Between the carriage of a wafer lift and its lift shaft stands a short post. It must be stiff, square and removable.

Zero is the carriage's top face, on the lift axis. The aluminium carriage offers a 16 mm H7 socket 7 mm deep, chamfered 0.4 mm at its mouth, with an M12 thread below it down to 30.5 mm. A split coupling begins at height 24: it grips 12 mm stems and has a recess of 14.4 mm diameter, 6.2 mm high, centred at 39. There the post meets the shaft, which ends in a collar 13.8 mm across and 3 mm thick.

A stop tube behind leaves 16 mm of radius free. A fitter may push 100 N sideways at height 199; the lift itself pushes or pulls with up to 130 N. The joint to the carriage must not gape under that. Clean air at 45 °C. Plan for 200 a year.

The sideways push governs: 100 N x 199 mm = 19.9 N m at the carriage. I turn the post from 303 bar, which cuts well, with stud, pilot, foot and stem in one chucking so that they run true.

The foot is 28 mm across and 4 thick, as wide as the stop tube comfortably allows. Its ring of contact has 368 mm² and a section modulus of 1,734 mm³, so 19.9 N m x 368 / 1,734 = 4.2 kN keeps it shut, or 4.4 kN with the lift's pull. The M12 stud at 16 N m gives about 16 / (0.2 x 0.012) = 6.7 kN. Flats 13 mm apart take the spanner.

The pilot is 6 mm long in a 7 mm socket, so only the foot seats.

A cone leads up to a 16 mm body, which ends 1 mm below the coupling. The 12 mm stem there is bent hardest: 17.6 N m makes 104 MPa. It ends at height 39 in a 13.8 x 3 collar that matches the shaft's.

CAD program (CadQuery, mm):

```python
"""Lift post."""

import cadquery as cq

SLIP = 0.02
EDGE_BREAK = 0.3
END_CHAMFER = 0.5
SHAFT_D = 12  # the post's stem is as thick as the lift shaft, since one coupling grips both
CARRIAGE_Z = 145
CARRIAGE_H = 109
CARRIAGE_TOP = CARRIAGE_Z + CARRIAGE_H
POST_D = 16
POST_PILOT_D = 16
POST_PILOT = 6
POST_FOOT_D, POST_FOOT_T = 28, 4  # 4.4 kN keeps it shut under the sideways push and the lift's pull, and the stud gives 5.3 to 8.9
POST_CONE = (POST_FOOT_D - POST_D) / 2
POST_STUD_D, POST_STUD_L, POST_RELIEF_D, POST_RELIEF_L, POST_CHAMFER = 12, 21.5, 9.4, 3.5, 1.2  # M12
POST_FLATS, POST_FLATS_Z, POST_FLATS_L = 13, 16, 8
COUPLING_Z = 278
POST_TOP = COUPLING_Z + 15  # off the middle of the coupling's screws, so that neither half of the coupling fits upside down
POST_BODY_L = COUPLING_Z - CARRIAGE_TOP - 1
COLLAR_D = 13.8
COLLAR_T = 3

top = POST_TOP - CARRIAGE_TOP
bottom = -POST_PILOT - POST_STUD_L

post = (
    cq.Workplane("XZ")
    .polyline(
        [
            (0, bottom),
            (POST_STUD_D / 2 - POST_CHAMFER, bottom),
            (POST_STUD_D / 2, bottom + POST_CHAMFER),
            (POST_STUD_D / 2, -POST_PILOT - POST_RELIEF_L),
            (POST_RELIEF_D / 2, -POST_PILOT - POST_RELIEF_L),
            (POST_RELIEF_D / 2, -POST_PILOT),
            ((POST_PILOT_D - SLIP) / 2, -POST_PILOT),
            ((POST_PILOT_D - SLIP) / 2, 0),
            (POST_FOOT_D / 2 - EDGE_BREAK, 0),
            (POST_FOOT_D / 2, EDGE_BREAK),
            (POST_FOOT_D / 2, POST_FOOT_T),
            (POST_D / 2, POST_FOOT_T + POST_CONE),
            (POST_D / 2, POST_BODY_L),
            (SHAFT_D / 2, POST_BODY_L),
            (SHAFT_D / 2, top - COLLAR_T),
            (COLLAR_D / 2, top - COLLAR_T),
            (COLLAR_D / 2, top - END_CHAMFER),
            (COLLAR_D / 2 - END_CHAMFER, top),
            (0, top),
        ]
    )
    .close()
    .revolve(360, (0, 0), (0, 1))
)

# spanner flats
flats = (
    cq.Workplane("XY", origin=(0, 0, POST_FLATS_Z))
    .rarray(1, POST_FLATS + POST_D, 1, 2)
    .rect(POST_D, POST_D)
    .extrude(POST_FLATS_L / 2, both=True)
)

result = post.cut(flats)
```
